A 1.9 kg touch screen stands beside an operating table on this post. Take the middle of the rail clamp as datum: the clamp has an upright 20.1 mm bore through its 44 mm height and grips with one M6 set screw, and the screen has an upright 20 mm socket, 150 mm further along the table, which starts 170 mm up, is 30 mm deep and also has a set screw. Users may push the screen with 100 N at 250 mm height, a soft plug for 20 x 2 mm tube closes the open foot, everything is wiped with disinfectant, and 200 are needed a year.

Both bores ask for a 20 mm round end, upright but 150 mm apart, so one tube with two equal bends joins them without a weld. A single bending die does both.

The hardest push bends the tube just above the clamp: 100 N x 228 mm = 23 N m. Tube of 20 x 2 mm has a section modulus of 464 mm³, which gives 49 MPa, and the screen's weight adds about 6. Mild steel S235 carries that easily, and a thin coat of paint takes the wiping. The paint must leave the ends bare, 44 mm at the foot and 30 mm at the top: a coat of only 0.05 mm makes the tube 20.1 mm thick, which leaves no play in the clamp and is 0.1 mm too much for the screen's socket. A film of wax keeps rust off the bare ends.

The foot ends flush with the clamp's underside, 22 mm below the datum, where the plug goes in. The cross run lies 90 mm up. With bends of 45 mm radius the lower leg is straight to 45 mm, clear of the clamp's top at 22. The upper leg is straight from 135 to 200 mm, so it fills the screen's socket to its end.

The model, in OpenSCAD:

```openscad
// Screen post.

$fn = 192;

POST_D = 20;
POST_WALL = 2;
POST_FOOT = -22;
POST_RISE = 170;
POST_REACH = 150;
POST_BEND = 45;

eps = 0.01;

screen_post_corners = [
    [0, POST_FOOT],
    [0, POST_RISE - 80],
    [POST_REACH, POST_RISE - 80],
    [POST_REACH, POST_RISE + 30]
];

// Quarter bend in the XZ plane, starting at angle a around center
module elbow(center, a, d, bend) {
    translate([center[0], 0, center[1]])
        rotate([90, 0, 0])
            rotate([0, 0, a])
                rotate_extrude(angle = 90)
                    translate([bend, 0])
                        circle(d = d);
}

// Solid rod going up, across and up again; extra lengthens its two free ends
module bent_rod(corners, d, bend, extra = 0) {
    foot = corners[0];
    low = corners[1];
    high = corners[2];
    top = corners[3];

    translate([foot[0], 0, foot[1] - extra])
        cylinder(d = d, h = low[1] - bend - foot[1] + extra + eps);

    elbow([low[0] + bend, low[1] - bend], 90, d, bend);

    translate([low[0] + bend - eps, 0, low[1]])
        rotate([0, 90, 0])
            cylinder(d = d, h = high[0] - low[0] - 2 * bend + 2 * eps);

    elbow([high[0] - bend, high[1] + bend], -90, d, bend);

    translate([high[0], 0, high[1] + bend - eps])
        cylinder(d = d, h = top[1] - high[1] - bend + extra + eps);
}

module bent_tube(corners, d, wall, bend) {
    difference() {
        bent_rod(corners, d, bend);
        bent_rod(corners, d - 2 * wall, bend, extra = 1);
    }
}

bent_tube(screen_post_corners, POST_D, POST_WALL, POST_BEND);
```
